The fork carries a robot's tilting hand and the gears that drive it, at 300 a year, and must pass a 300 mm round opening with a 50 kg load beyond it. Seen from the front, and measured from the point where tilt axis and forearm axis cross, the hand fills 36 mm to the right and 40 to the left; a reducer (115 mm spigot, sixteen M5 on a 130 mm circle, with eight more for its cap) seats 68 to the right; a trunnion (70 mm pilot, six M5 on 80) seats 53 to the left, beside spur gears up to 69 mm across that run from 58 to 84; cross shafts in 55 mm bearings lie 100 and 160 behind; a 10 mm idler stud stands 50 behind and 20.4 below; and the forearm's face is 202 behind, with ten M6 on 108 and a bearing cartridge of 64 mm pilot, held by four M4 on 73. A shaft runs forward through the cartridge to a 24 mm bearing, which lies from 73.5 to 79.5 behind, with a 24 mm sealing cap in front of it. The tilt drive peaks at 610 N m, and the gears run in grease.

With a load in front and a long arm behind, the fork should be light, and its shape is a box with many bores. That suits an A356 sand casting, cored between the cheeks and machined from six sides.

The gap is 80 mm, which leaves the hand 2 mm on each side. The right cheek ends in a 170 mm barrel for the reducer. The left one is a closed-sided gear room with its floor at 53 mm, so 11 mm of metal remains toward the hand. Its walls are machined, because the rear cross gear, 57 mm across, has only 2 mm round it.

A cover closes the room at 88 mm and holds the shafts' outer ends. The idler stud's hole and the cover's locating pin are therefore bored in one set-up and held to a position of 0.02 mm; otherwise the stud would stand askew and the gears bind. The neck's bore locates the bearing cartridge, and a pressed 6 mm dowel clocks the joint with the forearm.

The model, in build123d:

```python
"""Wrist fork."""

import math
from functools import cache
from typing import NamedTuple
from build123d import *

PITCH = {3: 0.5, 4: 0.7, 5: 0.8, 6: 1, 8: 1.25, 10: 1.5, 12: 1.75, 16: 2}  # ISO 261, coarse
CLEARANCE = {3: 3.4, 4: 4.5, 5: 5.5, 6: 6.6, 8: 9, 10: 11, 12: 13.5, 16: 17.5}  # ISO 273, medium
COUNTERBORE = {4: 8, 5: 10, 6: 11, 8: 15, 10: 18, 12: 22, 16: 28}
DRAFT = 1.5
STOCK = 3  # on the faces of a casting that are machined
DOWEL_PLAY, DOWEL_TRAVEL = 0.04, 1  # of a clocking pin in its slot, across and along
EDGE_BREAK = 0.3
RING_TIGHT, RING_PLAY = 0.01, 0.02  # one ring of a ball bearing is pressed, and the other slides into its place
TRAIN_MESH = 0.03


def on_x(x, y=0, z=0, way=1):
    return Plane((x, y, z), x_dir=(0, 1, 0), z_dir=(way, 0, 0))


def on_y(y, x=0, z=0, way=1):
    return Plane((x, y, z), x_dir=(1, 0, 0), z_dir=(0, way, 0))


def on_z(z, x=0, y=0, way=1):
    return Plane((x, y, z), x_dir=(1, 0, 0), z_dir=(0, 0, way))


def polar(radius, angle):
    return radius * math.cos(math.radians(angle)), radius * math.sin(math.radians(angle))


def ring(circle, count, first=0):
    return tuple(polar(circle / 2, first + k * 360 / count) for k in range(count))


def either_side(circle, *angles):
    return tuple(polar(circle / 2, side * angle) for angle in angles for side in (1, -1))


def corners(x, y):
    return (x, y), (-x, y), (-x, -y), (x, -y)


def within(frame, *planes):
    """A plane that is given in the coordinates of another, and so on."""
    for plane in planes:
        frame = Plane(frame.location * plane.location)
    return frame


class Holes(NamedTuple):
    """Equal holes that go into a face, against its normal."""
    face: Plane
    spots: tuple
    d: float
    depth: float
    kind: str = "drilled"  # or tapped, reamed, sunk
    pitch: float = 0
    drilled_to: float = 0  # where the drill goes on, into a room

    @property
    def drill_depth(self):
        return self.drilled_to or self.depth + {"tapped": 2 * self.pitch, "reamed": 1.5}.get(self.kind, 0)

    @property
    def drill(self):
        return round(self.d - {"tapped": self.pitch, "reamed": 0.2 if self.d < 13 else 0.5}.get(self.kind, 0) + 0.001, 1)

    def on(self, frame):
        return self._replace(face=within(frame, self.face))


def tapped(face, spots, size, depth, pitch=0):
    return Holes(face, tuple(spots), size, depth, "tapped", pitch or PITCH[size])


class Bolts(NamedTuple):
    """Cap screws that clamp a thickness, the grip, onto a tapped face."""
    face: Plane
    spots: tuple
    size: int
    length: float
    grip: float

    @property
    def threads(self):
        return tapped(self.face, self.spots, self.size, self.length - self.grip + 2 * PITCH[self.size])

    @property
    def clear(self):
        return Holes(self.face.offset(self.grip), self.spots, CLEARANCE[self.size], self.grip)

    def sunk(self, depth):
        return Holes(self.face.offset(self.grip + depth), self.spots, COUNTERBORE[self.size], depth, "sunk")

    def on(self, frame):
        return self._replace(face=within(frame, self.face))

    def places(self):
        return [within(self.face, on_z(self.grip, x, y)) for x, y in self.spots]


class DowelSlot(NamedTuple):
    """A milled slot along x that goes into a face, with a lead-in at its mouth."""
    face: Plane
    width: float
    depth: float


class Dowels(NamedTuple):
    """ISO 2338 pins that stand half in each of two faces. A pilot on the origin, or the first of two pins, locates the upper piece; the last pin only clocks it."""
    face: Plane
    spots: tuple
    d: float
    length: float

    @property
    def below(self):
        return Holes(self.face, self.spots, self.d, self.length / 2, "reamed")

    @property
    def above(self):
        """The hole of the locating pin."""
        turned_over, depth = Plane(self.face.origin, x_dir=self.face.x_dir, z_dir=-self.face.z_dir), self.length / 2 + 1
        return Holes(turned_over, tuple((x, -y) for x, y in self.spots[:-1]), self.d, depth, "reamed", drilled_to=depth + 0.7)

    @property
    def slot(self):
        """The slot of the clocking pin points at what locates the piece, so that the distance between the two may scatter."""
        *_, locator, pin = (self.face.from_local_coords((x, y, 0)) for x, y in ((0, 0), *self.spots))
        return DowelSlot(Plane(pin, x_dir=pin - locator, z_dir=-self.face.z_dir), self.d + DOWEL_PLAY, self.above.depth)

    def on(self, frame):
        return self._replace(face=within(frame, self.face))

    def places(self):
        return [within(self.face, on_z(-self.length / 2, x, y)) for x, y in self.spots]


class Bore(NamedTuple):
    """A machined bore that goes into a face, with a lead-in at its mouth."""
    face: Plane
    d: float
    depth: float
    lead: float = 0.8


class Seat(NamedTuple):
    """A machined face: all that stands on it is taken off, within a circle or a square of that size."""
    face: Plane
    size: float
    rise: float = 8
    square: bool = False


class Pocket(NamedTuple):
    """A milled floor with its walls: two circles, on the origin and along x, and the tangents between them."""
    face: Plane
    radii: tuple
    centres: float
    rise: float


SEAT_CORNER = 16  # a face mill's radius


class Reducer(NamedTuple):
    """A cycloidal reducer: its case seats on z = 0, with the spigot below and the flange above."""
    name: str
    ratio: float
    flange: tuple  # diameter, thickness
    spigot: tuple  # diameter, depth
    body: tuple  # diameter, top
    carrier: tuple  # diameter, from, to
    drive: tuple  # the input: diameter, bore, from, to
    case_bolts: Bolts
    output_bolts: Bolts
    dowel: Dowels
    o_ring: float  # its place on the spigot
    way: tuple  # where the grease passes through the carrier
    kg: float


class Gear(NamedTuple):
    module: float
    teeth: int
    width: float
    backlash: float = TRAIN_MESH

    @property
    def tip(self):
        return self.module * (self.teeth + 2)


J5_REDUCER = Reducer("cycloidal reducer 25, 41 to 1, 245 N m, with main bearings and seal", 41, (142, 12), (115, 28), (100, 24), (92, -35, 20), (22, 12, -35, 18),
                     Bolts(Plane.XY, ring(130, 8, 7.5) + ring(130, 8, 37.5), 5, 25, 12), Bolts(on_z(-35), either_side(72, 22, 54, 86, 118), 8, 75, 55),
                     Dowels(on_z(-35, way=-1), (polar(36, 0),), 6, 16), -8, (-22, 0), 3.8)
NECK_JOINT, NECK_R, NECK_FLANGE = 202, 60, 14
NECK_BOLTS = Bolts(on_y(NECK_JOINT), ring(108, 10, 18), 6, 25, NECK_FLANGE)
NECK_DOWEL = Dowels(on_y(NECK_JOINT), ((52, 0),), 6, 16)
FORK_GAP, FORK_BARREL_R, FORK_SEAT, FORK_CHEEK = (-42, 38), 85, 68, 58
CHEEK_R, TAIL_R, NOSE_R = 64, 42, 36
TRAIN_FLOOR, COVER_FACE, TRAIN_ROOM, COVER_THICK = 53, 88, (51, 30.5), 9  # from the middle, toward -x
CAST_ROUND = 8
CAP_BOLTS = Bolts(Plane.XY, ring(130, 8, 22.5), 5, 25, 15)  # through the spare holes of the reducer's flange
BEARINGS = {"6001": (12, 28, 8), "6804": (20, 32, 7), "6805": (25, 37, 7), "6806": (30, 42, 7), "6813": (65, 85, 10), "6817": (85, 110, 13), "6818": (90, 115, 13),
            "6901": (12, 24, 6), "6902": (15, 28, 7), "6907": (35, 55, 10), "3902": (15, 28, 10)}
TIGHT_OUTSIDE = "6813", "3902"  # it is their outer ring that turns
TIGHT_SEATS = {size: outside - RING_TIGHT for size, (_, outside, _) in BEARINGS.items()}  # for an outer ring that turns under a standing load
SEATS = {size: (TIGHT_SEATS[size] if size in TIGHT_OUTSIDE else outside + RING_PLAY, width) for size, (_, outside, width) in BEARINGS.items()}  # diameter, depth
SHIM = 0.5
NOSE_CAP = (24, 7)
MITRE_BACK = 40
MITRE_PASS = 52
HUB_BEARING = MITRE_BACK - BEARINGS["6907"][2]
MITRE_ROOM = 56
CROSS_Y = {5: 160, 6: 100}  # the cross shafts, behind the wrist centre
NOSE_FACE = 66.5
NOSE_BEARING = NOSE_FACE + NOSE_CAP[1]
LARGE_GEAR = Gear(1.5, 44, 12)
SMALL_IDLER = Gear(1.5, 28, 12)
STUD_CENTRES = LARGE_GEAR.module * (LARGE_GEAR.teeth + SMALL_IDLER.teeth) / 2
STUD_ANGLE = math.degrees(math.acos(CROSS_Y[6] / 2 / STUD_CENTRES))
STUD_SPOT = polar(STUD_CENTRES, STUD_ANGLE)
STUD_FOOT = (10, 10)
TRAIN_SIDE, COVER = on_x(-TRAIN_FLOOR, way=-1), on_x(-COVER_FACE, way=-1)
TRUNNION_PILOT, TRUNNION_FLANGE = 70, (89, 4)  # the flange with its shim
TRUNNION_BOLTS = Bolts(TRAIN_SIDE, ring(80, 6, STUD_ANGLE + 30), 5, 14, TRUNNION_FLANGE[1])
COVER_BOLTS = Bolts(COVER, either_side(115, 90, 150) + ((82, 47), (82, -47), (166, 35.5), (166, -35.5)), 4, 12, COVER_THICK - 4.5)
COVER_DOWELS = Dowels(COVER, ((-57.5, 0), (125, 41.5)), 4, 10)
CARTRIDGE_PILOT = 64
CARTRIDGE_FLANGE = (84, 20)
CARTRIDGE_BOLTS = Bolts(on_y(NECK_JOINT), ring(73, 4, 45), 4, 30, CARTRIDGE_FLANGE[1])
J5_AT = on_x(FORK_SEAT)
PLUG_D, PLUG_LENGTH = 10, 8  # DIN 906, M10 x 1


def port(face, depth):
    return tapped(face, ((0, 0),), PLUG_D, min(PLUG_LENGTH + 3, depth), 1)._replace(drilled_to=depth)


FORK_PORTS = tuple(port(on_z(way * NOSE_R, 0, CROSS_Y[6], way=way), 14) for way in (1, -1))
J5_ZERO = polar(79.5, 195)


class Cuts:
    """The machined features of one casting, by name."""

    def __init__(self, **features):
        self.__dict__.update(features)

    def __iter__(self):
        for feature in self.__dict__.values():
            yield from feature if type(feature) in (tuple, list) else [feature]


WRIST_FORK = Cuts(
    j5_seat=Seat(J5_AT, 2 * FORK_BARREL_R + 10),
    j5_pilot=Bore(J5_AT, J5_REDUCER.spigot[0], FORK_SEAT - FORK_GAP[1]),
    j5_case=J5_REDUCER.case_bolts.on(J5_AT).threads,
    cap=CAP_BOLTS.on(J5_AT).threads,
    cover_face=Seat(COVER, 460),
    cover=COVER_BOLTS.threads,
    cover_dowels=COVER_DOWELS.below,
    train_room=Pocket(TRAIN_SIDE, TRAIN_ROOM, CROSS_Y[5], COVER_FACE - TRAIN_FLOOR),
    trunnion=Bore(TRAIN_SIDE, TRUNNION_PILOT, TRAIN_FLOOR + FORK_GAP[0]),
    trunnion_screws=TRUNNION_BOLTS.threads,
    cross_bearings=[Bore(on_x(-TRAIN_FLOOR, y, way=-1), SEATS["6907"][0], TRAIN_FLOOR - HUB_BEARING + SHIM, 0.5) for y in CROSS_Y.values()],
    cross_ways=[Bore(on_x(SHIM - HUB_BEARING, y, way=-1), MITRE_PASS, 14.5, 0) for y in CROSS_Y.values()],
    stud=Holes(TRAIN_SIDE, (STUD_SPOT,), STUD_FOOT[0], TRAIN_FLOOR + FORK_GAP[0], "reamed"),
    neck_face=Seat(on_y(NECK_JOINT), 220),
    neck_pilot=Bore(on_y(NECK_JOINT), CARTRIDGE_PILOT, NECK_JOINT - CROSS_Y[5] - HUB_BEARING + 0.5),
    neck_room=Bore(on_y(CROSS_Y[5] + HUB_BEARING - 0.5), MITRE_ROOM, CROSS_Y[5] + HUB_BEARING - 0.5 - CROSS_Y[6] - 12, 0),
    neck=NECK_BOLTS.threads,
    neck_dowel=NECK_DOWEL.below,
    cartridge=CARTRIDGE_BOLTS.threads,
    nose_face=Holes(on_y(NOSE_FACE - 4, way=-1), ((0, 0),), 30, 4, "sunk"),
    nose_bearing=Bore(on_y(NOSE_FACE, way=-1), SEATS["6901"][0], NOSE_CAP[1] + SEATS["6901"][1], 0.4),
    nose_way=Holes(on_y(NOSE_FACE, way=-1), ((0, 0),), 20, 22),
    ports=FORK_PORTS,
    zero=Holes(J5_AT, (J5_ZERO,), 4, FORK_SEAT - FORK_GAP[1], "reamed"),
)
UP = (Align.CENTER, Align.CENTER, Align.MIN)


def outline(plane, points, radius=0):
    """A flat face through points of the plane. A third number in a point is the radius of that corner."""
    face = Face(Wire.make_polygon([(*p[:2], 0) for p in points]))
    for point in points:
        if r := (point[2] if len(point) > 2 else radius):
            face = face.fillet_2d(r, [min(face.vertices(), key=lambda v: (v.X - point[0]) ** 2 + (v.Y - point[1]) ** 2)])
    return plane * face


def racetrack(plane, r0, r1, centres):
    """Two circles, on the origin and along x, and the tangents between them."""
    angle = math.degrees(math.acos((r0 - r1) / centres))
    (ax, ay), (bx, by) = polar(r0, angle), polar(r1, angle)
    bx += centres
    edges = [Edge.make_three_point_arc((ax, ay), (-r0, 0), (ax, -ay)), Edge.make_line((ax, -ay), (bx, -by)),
             Edge.make_three_point_arc((bx, -by), (centres + r1, 0), (bx, by)), Edge.make_line((bx, by), (ax, ay))]
    return plane * Face(Wire(edges))


def spin(plane, profile, mode=Mode.ADD):
    """Revolves a profile of (radius, height) about the plane's normal."""
    revolve(outline(within(plane, Plane.XZ), profile), Axis(plane.origin, plane.z_dir), mode=mode)


def rod(plane, d, start, end, mode=Mode.ADD):
    with Locations(plane.offset(start)):
        Cylinder(d / 2, end - start, align=UP, mode=mode)


def lean(height):
    return abs(height) * math.tan(math.radians(DRAFT))


def bore_profile(bore):
    r = bore.d / 2
    mouth = [(r, -bore.lead), (r + bore.lead, 0)] if bore.lead else [(r, 0)]
    return [(0, 0), (0, -bore.depth), (r, -bore.depth), *mouth]


def cutters(cut):
    if isinstance(cut, Seat) and cut.square:
        return [Solid.extrude(outline(cut.face, corners(cut.size / 2, cut.size / 2), SEAT_CORNER), cut.face.z_dir * cut.rise)]
    if isinstance(cut, Seat):
        return [Solid.make_cylinder(cut.size / 2, cut.rise, cut.face)]
    if isinstance(cut, Pocket):
        return [Solid.extrude(racetrack(cut.face, *cut.radii, cut.centres), cut.face.z_dir * cut.rise)]
    if isinstance(cut, DowelSlot):
        throat = slot(cut.face.offset(-EDGE_BREAK), cut.width + DOWEL_TRAVEL, cut.width)
        return [Solid.extrude_taper(throat, cut.face.z_dir * EDGE_BREAK, -45), Solid.extrude(throat, cut.face.z_dir * (EDGE_BREAK - cut.depth))]
    if isinstance(cut, Bore):
        profile, spots = bore_profile(cut), [(0, 0)]
    else:
        point = 0.3 * cut.drill if cut.drilled_to else 0
        pilot = [(0, -cut.drill_depth - point), (cut.drill / 2, -cut.drill_depth), (cut.drill / 2, -cut.depth)] if cut.drill < cut.d else [(0, -cut.depth)]
        profile, spots = [*pilot, (cut.d / 2, -cut.depth), (cut.d / 2, 0.5), (0, 0.5)], cut.spots
    tool = Solid.revolve(outline(Plane.XZ, profile), 360, Axis.Z)
    return [cut.face.location * Pos(x, y) * tool for x, y in spots]


def machine(*features):
    """Cuts seats, then pockets, bores, holes and slots out of the part that is being built."""
    for kind in (Seat, Pocket, Bore, Holes, DowelSlot):
        if tools := [tool for cut in features if isinstance(cut, kind) for tool in cutters(cut)]:
            add(tools, mode=Mode.SUBTRACT)


def slot(plane, length, width):
    """An oblong along the plane's x."""
    return racetrack(within(plane, on_z(0, (width - length) / 2)), width / 2, width / 2, length - width)


@cache
def fork_skin():
    (left, right), tail = FORK_GAP, CROSS_Y[5]
    depth = COVER_FACE + STOCK + left
    with BuildPart(mode=Mode.PRIVATE) as skin:
        spin(on_x(0), [(0, right), (FORK_BARREL_R, right, 2), (FORK_BARREL_R - 0.5, FORK_SEAT + STOCK, CAST_ROUND), (0, FORK_SEAT + STOCK)])
        extrude(racetrack(on_x(right), CHEEK_R, TAIL_R - 3, 150), FORK_CHEEK - right, dir=(1, 0, 0), taper=8)
        extrude(racetrack(on_x(left), CHEEK_R + lean(depth), TAIL_R + lean(depth), tail), depth, dir=(-1, 0, 0), taper=DRAFT)
        extrude(racetrack(on_x(left - 1, CROSS_Y[6]), NOSE_R, NOSE_R + 0.5, tail - CROSS_Y[6]), right - left + 2, dir=(1, 0, 0))
        spin(on_y(0), [(0, 125), (NOSE_R - 3, 125), (NECK_R - 7, NECK_JOINT - 26, 20), (NECK_R, NECK_JOINT - 20, 3), (NECK_R, NECK_JOINT + STOCK), (0, NECK_JOINT + STOCK)])
    return skin.part


@cache
def fork_rooms():
    with BuildPart(mode=Mode.PRIVATE) as rooms:
        extrude(racetrack(on_x(-TRAIN_FLOOR - STOCK), *[r - STOCK for r in TRAIN_ROOM], CROSS_Y[5]), 50, dir=(-1, 0, 0))
        rod(on_x(0), J5_REDUCER.spigot[0] - 2 * STOCK, FORK_GAP[1] - 5, FORK_SEAT + 15)
        rod(on_x(0), TRUNNION_PILOT - 2 * STOCK, -TRAIN_FLOOR - 5, FORK_GAP[0] + 5)
        neck = MITRE_ROOM / 2 - STOCK - 0.5
        spin(on_y(0), [(0, NOSE_BEARING + 10), (neck, NOSE_BEARING + 10, 6), (neck, NECK_JOINT + 15), (0, NECK_JOINT + 15)])
        for y in CROSS_Y.values():
            rod(on_x(0, y), MITRE_PASS - 2 * STOCK, -TRAIN_FLOOR - 5, -15)
    return rooms.part


with BuildPart() as fork:
    add(fork_skin())
    add(fork_rooms(), mode=Mode.SUBTRACT)
    machine(*WRIST_FORK)

result = fork.part
```
